The top of each side wall on our toy robot is what people see first, so its outer face should look calm and have soft edges front and back. A child must still be able to pin something on at the middle of each of its four sides.

Measure from the middle of its top face. Two pegs, 5 mm long, come down into it 40 mm apart. Each has an 8 mm collar, tapers from 7.45 to 7.15 mm, and measures 7.6 mm over its two sprung ribs. 50 mm below the top lies a rod with two upright 7.5 mm holes, also 40 mm apart, which it has to plug into. On the inner side a 7.7 mm slit pin with an 8.1 mm collar enters 45 mm down and 10 mm forward of the middle; it reaches 4.8 mm in. Links pass 5.1 mm inside the wall's mid-plane. The load is a 30 g head and a child's handling. One shape must serve left and right. 60,000 a year.

One shape for both sides means it must be symmetrical front to back, so I lay out a 49.8 mm square ring, 9.8 mm thick, with holes on a 10 mm grid.

The inner face has fourteen holes, but most are blind: 7 mm deep, which takes the pin's 4.8 mm and leaves up to 2.8 mm of closed skin outside. Only the four at the middles of the sides run through. The front and back edges of the outer face are rounded to 4 mm. That would cut into the two through holes on those sides, so a round boss restores the full face there.

Two sockets in the top take the pegs from above. Two hollow pegs below, 0.18 mm tight on their ribs, plug into the rod. Injection moulded in ABS: the core carries the pins of the blind holes, so the visible face comes from a cavity with only four pins, and slides form the sockets and the pegs' bores. The pegs lie in the parting, so the two mould halves form their outsides and free the ribs.

The part in CadQuery (millimetres):

```python
"""Shoulder frame. A square frame with one smooth, round-edged face, in which only the four middle holes open.

Drawn upside down: y runs down the wall from the top row of holes, 4.9 mm below the top face; z points out of the smooth face, from the wall's mid-plane.
"""

from math import radians, tan
import cadquery as cq

PITCH = 10
GAP = 0.2  # between neighbours on the grid
THICK = PITCH - GAP
HALF = THICK / 2
HOLE, MOUTH, MOUTH_DEPTH = 7.5, 8.2, 0.9
GRIP = 0.18
PEG_LENGTH, PEG_BORE, COLLAR = 5, 5, 8
PEG_ROOT = 7.45
PEG_TIP = 7.15
PEG_RIB = 1.6
LAND = 1.5  # the length of a rib's crest
SOCKET_DEPTH = 8.6
DRAFT = 0.6
BORE_DRAFT = 0.8
MOUTH_DRAFT = 2
LEAD_IN = 0.4
FRAME_HOLES = 5
FRAME_SPAN = (FRAME_HOLES - 1) * PITCH
SMOOTH_EDGE, BLIND_DEPTH = 4, 7


def turned(*profile):
    """Revolves a profile of (radius, height) about the z axis."""
    return cq.Workplane("XZ").polyline(profile).close().revolve(360, (0, 0, 0), (0, 1, 0))


def slope(length, angle=DRAFT):
    return length * tan(radians(angle))


def hole_radius(depth):
    """A kit hole's radius at a depth below its face."""
    return HOLE / 2 - slope(depth - MOUTH_DEPTH, BORE_DRAFT)


def kit_hole(depth):
    """The cutter for a kit hole with its stepped mouth, down from the origin."""
    seat = MOUTH / 2 - slope(MOUTH_DEPTH, MOUTH_DRAFT)
    return turned(
        (0, -depth),
        (hole_radius(depth), -depth),
        (HOLE / 2, -MOUTH_DEPTH),
        (seat, -MOUTH_DEPTH),
        (MOUTH / 2 + slope(1, MOUTH_DRAFT), 1),
        (0, 1),
    )


def kit_peg():
    """A hollow kit peg, up from the origin. Its collar bottoms in the other piece's mouth; it touches the hole with two ribs only, along y.

    They press the hollow peg oval, and that is its spring.
    """
    seat, shoulder = GAP + MOUTH_DEPTH, PEG_LENGTH - 2 * LEAD_IN
    crest = [(hole_radius(z - GAP) + GRIP / 2, z) for z in (shoulder - LAND, shoulder)]
    ribs = turned(
        (0, seat), (HOLE / 2, seat), *crest, (PEG_TIP / 2 - LEAD_IN, PEG_LENGTH), (0, PEG_LENGTH)
    ).intersect(cq.Workplane("XY").box(PEG_RIB, COLLAR, PEG_LENGTH, centered=(True, True, False)))
    body = turned(
        (0, -0.3),
        (COLLAR / 2, -0.3),
        (COLLAR / 2, seat),
        (PEG_ROOT / 2, seat),
        (PEG_TIP / 2, PEG_LENGTH - LEAD_IN),
        (PEG_TIP / 2 - 0.3, PEG_LENGTH),
        (0, PEG_LENGTH),
    )
    bore = turned(
        (0, GAP),
        (PEG_BORE / 2 - slope(PEG_LENGTH - GAP, BORE_DRAFT), GAP),
        (PEG_BORE / 2, PEG_LENGTH),
        (0, PEG_LENGTH),
    )
    return body.union(ribs).cut(bore)


def frame_holes(across, along):
    xs, top = [(k - (across - 1) / 2) * PITCH for k in range(across)], (along - 1) * PITCH
    return [(x, y) for x in xs for y in range(0, top + 1, PITCH) if x in (xs[0], xs[-1]) or y in (0, top)]


def frame_block(width, draft):
    """A square block with rounded corners, from the mid-plane to the upper face."""
    section = cq.Sketch().rect(width, width).vertices().fillet(0.3)
    return cq.Workplane("XY", origin=(0, FRAME_SPAN / 2, 0)).placeSketch(section).extrude(HALF, taper=draft)


side = FRAME_SPAN / 2
through = [(0, 0), (0, FRAME_SPAN), (-side, side), (side, side)]

# The upper half of the frame, then both halves
piece = (
    frame_block(FRAME_SPAN + THICK, DRAFT)
    .cut(frame_block(FRAME_SPAN - THICK - 2 * slope(HALF), -DRAFT))
    .mirror("XY", union=True)
)

# The smooth face's round edges
envelope = (
    cq.Workplane("XZ", origin=(0, FRAME_SPAN + PITCH, -HALF))
    .rect(FRAME_SPAN + THICK + 0.02, 2 * THICK + 0.02)
    .extrude(FRAME_SPAN + 2 * PITCH)
    .edges("|Y and >Z")
    .fillet(SMOOTH_EDGE)
)
piece = piece.intersect(envelope)
piece = piece.union(
    cq.Workplane("XY").pushPoints(through[2:]).circle((THICK - 0.1) / 2).extrude(HALF, taper=DRAFT)
)

through_hole = kit_hole(THICK)
for x, y in through:
    piece = piece.cut(through_hole.translate((x, y, HALF)))

blind_hole = kit_hole(BLIND_DEPTH).rotate((0, 0, 0), (1, 0, 0), 180)
for x, y in frame_holes(FRAME_HOLES, FRAME_HOLES):
    if y or abs(x) < side:
        piece = piece.cut(blind_hole.translate((x, y, -HALF)))

# Two pegs at the end where y is greatest, which is the frame's underside on the robot, and two sockets at the other end, its top
peg = kit_peg().rotate((0, 0, 0), (1, 0, 0), -90)
socket = kit_hole(SOCKET_DEPTH).rotate((0, 0, 0), (1, 0, 0), 90)
for x in (-side, side):
    piece = piece.union(peg.translate((x, FRAME_SPAN + HALF, 0)))
    piece = piece.cut(socket.translate((x, -HALF, 0)))

result = piece
```
